Close the tail end of a small air valve, 3,000 a year, in rooms that are hosed down. The valve's end face, 27 x 40 mm, is the datum, with the 12 mm spool bore at its centre. Two M3 threads, 6 mm deep, lie, seen from outside, at 9 mm to the right and 14.5 mm up, and at the point opposite. The cover holds supply air at up to 8 bar behind the spool, whose 9 mm tail comes 1 mm out of the face at full stroke. It also seats the return spring, 6 mm across, 6 mm behind the face; the spring pushes with up to 14 N. An O-ring of 14 x 1.5 mm seals the joint.

The air under the O-ring pushes with 0.8 x π/4 x 17.2² = 186 N, so with the spring each screw holds about 100 N. That is light enough for a moulding in PA6-GF30, which also needs no coating.

It is 8 mm deep with a 2 mm floor. Inside, a round wall encloses the air chamber. Its rim has a step 1.2 mm deep for the O-ring, which is squeezed by 0.3 mm. A second, smaller ring, 6.4 mm inside and 3 mm high, centres the spring and ends 2 mm short of the spool's tail, so air still gets round it.

The rest is hollowed to a 2 mm outer wall, with solid pads at the screws. Each head sinks 5 mm into its pad and bears on 3 mm of plastic, so an M3 x 8 gets 5 mm of thread. The walls have draft along the spool's axis, so a two-part mould makes it, with the screw pockets on the outer half.

The part in FreeCAD (millimetres):

```python
"""Rear cover. The origin is the middle of the valve's body: its end face lies at x = -30, and the cover reaches out to x = -38."""

import math

import FreeCAD as App
import Part
from FreeCAD import Vector

SOL_HALF, SOL_W, SOL_H = 30, 27, 40
COVER_L = 8
SPRING_WELL_D = 6.4
COVER_FLOOR = -SOL_HALF - COVER_L + 2
END_SCREWS = [(-9, 14.5), (9, -14.5)]


def turn(rows, at=(0, 0, 0)):
    """Revolves an outline of (diameter, length) rows."""
    outline = [Vector(x, d / 2, 0) for d, x in rows]
    profile = Part.Face(Part.makePolygon(outline + outline[:1]))
    body = profile.revolve(Vector(0, 0, 0), Vector(1, 0, 0), 360)
    return body.translated(Vector(*at))


def rounded(width, height, radius):
    """A rectangular face with rounded corners."""
    x, y = width / 2 - radius, height / 2 - radius
    corners = [(x, y, 0), (-x, y, 90), (-x, -y, 180), (x, -y, 270)]
    arcs = [Part.makeCircle(radius, Vector(cx, cy, 0), Vector(0, 0, 1), start, start + 90) for cx, cy, start in corners]
    edges = []
    for arc, following in zip(arcs, arcs[1:] + arcs[:1]):
        edges += [arc, Part.makeLine(arc.Vertexes[-1].Point, following.Vertexes[0].Point)]
    return Part.Face(Part.Wire(edges))


def drafted(profile, depth, taper=1):
    """Lofts a profile from the cover's face to its drafted outline at depth."""
    outline = profile.OuterWire
    inset = abs(depth) * math.tan(math.radians(taper))
    end = outline.makeOffset2D(-inset, join=2).Wires[0].translated(Vector(0, 0, depth))
    solid = Part.makeLoft([outline, end], True, True)
    # turns the profile's x, y and z to y, z and x
    solid.Placement = App.Placement(Vector(face, 0, 0), App.Rotation(Vector(1, 1, 1), 120))
    return solid


face, back = -SOL_HALF, -SOL_HALF - COVER_L
part = drafted(rounded(SOL_W, SOL_H, 1), -COVER_L)

hollow = rounded(SOL_W - 4, SOL_H - 4, 1)
for y, z in END_SCREWS:
    boss = rounded(13, 12, 4).translated(Vector(y * 1.2, z * 1.1, 0))
    hollow = hollow.cut(boss).Faces[0]
part = part.cut(drafted(hollow, COVER_FLOOR - face))

part = part.fuse(turn([(SPRING_WELL_D, COVER_FLOOR), (9.8, COVER_FLOOR), (9.4, COVER_FLOOR + 3), (SPRING_WELL_D + 0.4, COVER_FLOOR + 3)]))  # spring seat
part = part.fuse(turn([(13.4, COVER_FLOOR), (19.8, COVER_FLOOR), (19.6, face), (17.3, face), (17.2, face - 1.2), (13.6, face - 1.2)]))  # air chamber and its ring's seat
for y, z in END_SCREWS:
    part = part.cut(turn([(0, 0), (6.4, 0), (6.2, COVER_L - 3), (3.5, COVER_L - 3), (3.4, COVER_L), (0, COVER_L)], (back, y, z)))

result = part
Part.show(result)
```
